120,000 a year of a small driving gear for toy aircraft motors. It reduces 6:1 to a plastic wheel with 66 teeth, module 0.4, 20° pressure angle, profile shift -0.35, at 15.45 mm centres.

Measure from the motor's mounting face. The 2 mm motor shaft is knurled to 2.02 from 3.8 to 8.8 mm above it. The wheel's teeth stand from 4.5 to 8.0 mm, and end float can lower them by 0.1 or raise them by 0.5.

The motor turns at up to 30,000 rpm and gives 7.5 mN m. The gear is fitted to the motor first and must then pass through a 6.2 mm hole. It runs warm, with a drop of oil now and then.

Six to one against 66 teeth means 11 teeth. A standard 20° gear that small is undercut at the root. A profile shift of (17 - 11) / 17 = 0.35 avoids it, and matches the wheel's -0.35, so the centres stay as they are.

The tooth force is 7.5 / 2.2 = 3.4 N, at very high speed on a hot shaft. Brass holds its press fit there, runs well against plastic and cuts fast. The blank is turned, drilled and reamed to 2.0 in one chucking, then hobbed on its bore, so the teeth run true to the shaft. The knurl gives 0.02 of press.

The tip diameter is 5.48 mm, which passes the 6.2 hole. The root leaves 0.84 of metal round the bore. I make it 5 mm long, the whole knurl, so that the wheel stays on the teeth as it floats. The ends are chamfered by 0.2, also at the bore's mouth, where it starts onto the shaft.

The part in CadQuery (millimetres):

```python
"""Pinion. Z = 0 is its lower end, 3.8 mm above the motor's mounting face; +Z points away from the motor."""

import math
import cadquery as cq

MODULE = 0.4
PINION_TEETH = 11
SHIFT = 0.35
PRESSURE_ANGLE = 20
PINION_BACKLASH = 0.02
PINION_L = 5
PINION_BORE = 2
PINION_CHAMFER = 0.2


def polar(r, degrees):
    return r * math.cos(math.radians(degrees)), r * math.sin(math.radians(degrees))


def turned(points, angle=360):
    """The outline (r, z) revolved about Z, evenly to both sides of +X."""
    return (
        cq.Workplane("XZ")
        .polyline(points)
        .close()
        .revolve(angle, (0, 0, 0), (0, 1, 0))
        .rotate((0, 0, 0), (0, 0, 1), -angle / 2)
    )


def tip_radius(teeth, shift):
    return MODULE * (teeth / 2 + 1 + shift)


def toothed(teeth, shift, backlash):
    """An involute spur wheel with a tooth on +X."""
    angle = math.radians(PRESSURE_ANGLE)
    base, tip = MODULE * teeth / 2 * math.cos(angle), tip_radius(teeth, shift)
    root, involute = tip - 2.25 * MODULE, lambda a: math.tan(a) - a
    half = lambda r: math.degrees((math.pi / 2 + 2 * shift * math.tan(angle) - backlash / MODULE) / teeth + involute(angle) - involute(math.acos(min(base / r, 1))))
    start = max(root, base)
    middle = (start + tip) / 2
    at = lambda r, side, k: polar(r, 360 * k / teeth + side * half(r))

    sketch = cq.Workplane("XY").moveTo(*at(root, -1, 0))
    for k in range(teeth):
        if start > root:
            sketch = sketch.lineTo(*at(start, -1, k))
        sketch = (
            sketch.threePointArc(at(middle, -1, k), at(tip, -1, k))
            .threePointArc(polar(tip, 360 * k / teeth), at(tip, 1, k))
            .threePointArc(at(middle, 1, k), at(start, 1, k))
        )
        if start > root:
            sketch = sketch.lineTo(*at(root, 1, k))
        sketch = sketch.threePointArc(polar(root, 360 * (k + 0.5) / teeth), at(root, -1, k + 1))
    return sketch.close()


tip, bore, c = tip_radius(PINION_TEETH, SHIFT), PINION_BORE / 2, PINION_CHAMFER
result = (
    toothed(PINION_TEETH, SHIFT, PINION_BACKLASH)
    .extrude(PINION_L)
    .intersect(turned([(bore + c, 0), (tip - c, 0), (tip + c, 2 * c), (tip + c, PINION_L - 2 * c), (tip - c, PINION_L), (bore, PINION_L), (bore, c)]))
)
```
